This is the tapering tail of an underwater vehicle's pressure hull, under 3.03 MPa of sea water; ten are needed a year. Sizes run forward from its aft face and out from the axis. Aft, a 141 mm wide motor housing enters with a 106 mm pilot, 22 long, on four M4 screws at radius 63. Forward, at 643, the 325 mm hull enters with a 295 mm spigot, 40 long, held by a flush wedge clamp on a 315 mm flange; a 4 mm clocking pin stands 5 mm out of the hull's flange at the top, radius 153. Four fin sleeves, with M34 x 1.5 thread and a 36 mm sealing neck, seat at 113 (top and bottom, radius 92) and 163 (both sides, radius 102); each fin brings 150 N, 108 mm outside its seat. On top, a sensor with 7/16-20 thread seats at 548, radius 154, and an M5 fairing screw ends at 509, radius 148. Fin drives slide in from the front.

Milled from solid, this would start as a 144 kg billet, nearly all chips. At ten a year I sand-cast it in A356 round one core, heat-treat it to T6, and machine only the ends, fin ports, sensor seat and the fairing screw's hole. Impregnation closes the pores that machining opens.

The wall is 14 mm round the fins and 11 mm ahead of them. At the wide end that gives 3.03 x 156 / 11 = 43 MPa. The 5 mm neck behind the clamp flange sees up to 92 MPa.

Inside, a 52 mm boss at each fin gives the M34 thread 11.5 mm of length. A 24 mm boss backs the fairing screw, whose blind hole would otherwise leave about 1 mm of pressure wall. The bosses are thicker than the wall that feeds them, so the core carries an iron chill on each. The core leaves 3 mm at the socket for machining.

The model, in FreeCAD:

```python
"""Tail cone. x runs forward along the axis, with the aft face at x = 190; z is up."""

import math
import FreeCAD as App
import Part
from FreeCAD import Vector

FORE = (1, 0, 0)
AFT = (-1, 0, 0)
DIAGONALS = (45, 135, 225, 315)
PORT_D = 11.11
HULL_R = 162.5
TAIL_JOINT = 833
SOCKET_R, SOCKET_L = 147.5, 52  # 295 H8
JOINT_LEAD, JOINT_LEAD_ANGLE = 2, 30
SOCKET_LEAD, SOCKET_LEAD_ANGLE = 4, 20  # ISO 3601-2 lead-in, which the O-rings pass
FLANGE_R, FLANGE_W, NECK_R, FLANK_ANGLE = 157.5, 8, 152.5, 10  # wedge flanges under the clamp
SEAT_W = 22.2
CLOCK_R, CLOCK_D, CLOCK_DEPTH = 153, 4, 5  # clocking pin
TAIL = [(190, 70.5), (300, 96), (400, 116), (480, 129.5), (570, 142), (705, 156), (TAIL_JOINT - SEAT_W, HULL_R)]
CONE_X, CONE_R = TAIL[0]
CONE_WALLS, MOUTH_R, MOUTH_L, CORE_STOCK = (14, 14, 11, 11, 11), 53, 22, 3  # thickest round the fin stocks
HOUSING_SCREW_R = 63
RUDDER_X, ELEVATOR_X = 303, 353
RUDDER_APEX, ELEVATOR_APEX = 30, 40
ELEVATOR_SET = 13
FINS = {"upper rudder": (RUDDER_X, 0, RUDDER_APEX, 0), "lower rudder": (RUDDER_X, 180, RUDDER_APEX, 0),
        "starboard elevator": (ELEVATOR_X, 90, ELEVATOR_APEX, -ELEVATOR_SET), "port elevator": (ELEVATOR_X, -90, ELEVATOR_APEX, ELEVATOR_SET)}
SLEEVE_R = 18
SLEEVE_THREAD = 34
SLEEVE_THREAD_Z = (43, 55)
PORT_SPOT_R, PORT_SPOT_Z, PORT_LEAD, BOSS_R, BOSS_Z = 20.5, 62, 1, 26, (43.5, 59.5)
MODEM_X = 738
MODEM_SEAT = 154
MODEM_D = 36
HUMP_SCREW_X = 699
HUMP_SCREW_Z = 218
HUMP_BOSS_D, HUMP_BOSS_Z = 24, (136, 146)  # inside the cone, under the screw


def radial(x, angle, r):
    turn = App.Rotation(Vector(1, 0, 0), angle)
    return App.Placement(turn.multVec(Vector(x, 0, r)), turn)


def axial(x, r, angles, way):
    tip = App.Placement(Vector(0, 0, 0), App.Rotation(Vector(0, 1, 0), 90 * way[0]))
    return [radial(x, angle, r) * tip for angle in angles]


def sunk(places, depth):
    return [place * App.Placement(Vector(0, 0, -depth), App.Rotation()) for place in places]


def tan(angle):
    return math.tan(math.radians(angle))


FLANK = (FLANGE_R - NECK_R) * tan(FLANK_ANGLE)
DRIVES = [radial(x, angle, apex) for x, angle, apex, _ in FINS.values()]


def holes(shape, places, d, depth, above=0):
    tool = Part.makeCylinder(d / 2, depth + above, Vector(0, 0, -depth))
    for place in places:
        shape = shape.cut(tool.transformed(place.toMatrix()))
    return shape


JOINT_CHAMFER, SOCKET_CHAMFER = JOINT_LEAD * tan(JOINT_LEAD_ANGLE), SOCKET_LEAD * tan(SOCKET_LEAD_ANGLE)


def socket(x):
    """The forward end, which takes the hull's spigot and the clamp; x is its end face."""
    return [(x - SEAT_W, NECK_R), (x - FLANGE_W - FLANK, NECK_R), (x - FLANGE_W, FLANGE_R), (x, FLANGE_R),
            (x, SOCKET_R + SOCKET_CHAMFER), (x - SOCKET_LEAD, SOCKET_R), (x - SOCKET_L, SOCKET_R)]


def clock_socket(shape, x):
    return holes(shape, axial(x, CLOCK_R, [0], FORE), CLOCK_D + 0.1, CLOCK_DEPTH + 0.5)


CONE_INSIDE = [(CONE_X + MOUTH_L, MOUTH_R + 4), *[(x, r - wall) for (x, r), wall in zip(TAIL[1:-1], CONE_WALLS)], (TAIL_JOINT - SOCKET_L, SOCKET_R - CORE_STOCK)]
CONE_MOUTH = [(CONE_X + MOUTH_L, MOUTH_R), (CONE_X + JOINT_LEAD, MOUTH_R), (CONE_X, MOUTH_R + JOINT_CHAMFER)]
CONE_BOSSES = ((DRIVES, 2 * BOSS_R, BOSS_Z), ([radial(HUMP_SCREW_X, 0, 0)], HUMP_BOSS_D, HUMP_BOSS_Z))


def cone_bosses():
    """Cast inside the cone, for the fin sleeves' threads and under the modem fairing's screw."""
    bosses = []
    for places, d, z in CONE_BOSSES:
        boss = Part.makeCylinder(d / 2, z[1] - z[0], Vector(0, 0, z[0]))
        bosses += [boss.transformed(place.toMatrix()) for place in places]
    return bosses


def spline(points):
    curve = Part.BSplineCurve()
    curve.interpolate([Vector(x, r, 0) for x, r in points])
    return curve.toShape()


def polyline(points):
    return Part.makePolygon([Vector(x, r, 0) for x, r in points]).Edges


profile = Part.Wire([
    spline(TAIL),
    *polyline([TAIL[-1], *socket(TAIL_JOINT), CONE_INSIDE[-1]]),
    spline(CONE_INSIDE),
    *polyline([CONE_INSIDE[0], *CONE_MOUTH, TAIL[0]]),
])
cone = Part.Face(profile).revolve(Vector(0, 0, 0), Vector(1, 0, 0), 360)
cone = cone.multiFuse(cone_bosses()).removeSplitter()
cone = clock_socket(cone, TAIL_JOINT)
cone = holes(cone, axial(CONE_X, HOUSING_SCREW_R, DIAGONALS, AFT), 4, 12)
fin_ports = sunk(DRIVES, -PORT_SPOT_Z)
cone = holes(cone, fin_ports, SLEEVE_THREAD, PORT_SPOT_Z - BOSS_Z[0] + 1)
cone = holes(cone, fin_ports, 2 * SLEEVE_R, PORT_SPOT_Z - SLEEVE_THREAD_Z[1])
cone = holes(cone, fin_ports, 2 * PORT_SPOT_R, 0, 12)
lead = Part.makeCone(SLEEVE_R, SLEEVE_R + PORT_LEAD * tan(JOINT_LEAD_ANGLE), PORT_LEAD, Vector(0, 0, -PORT_LEAD))
for place in fin_ports:
    cone = cone.cut(lead.transformed(place.toMatrix()))
modem = [radial(MODEM_X, 0, MODEM_SEAT)]
cone = holes(cone, modem, MODEM_D + 2, 0, 10)
cone = holes(cone, modem, PORT_D, 20)
cone = holes(cone, [radial(HUMP_SCREW_X, 0, HUMP_SCREW_Z - 70)], 5, 2.5, 12)

result = cone
Part.show(result)
```
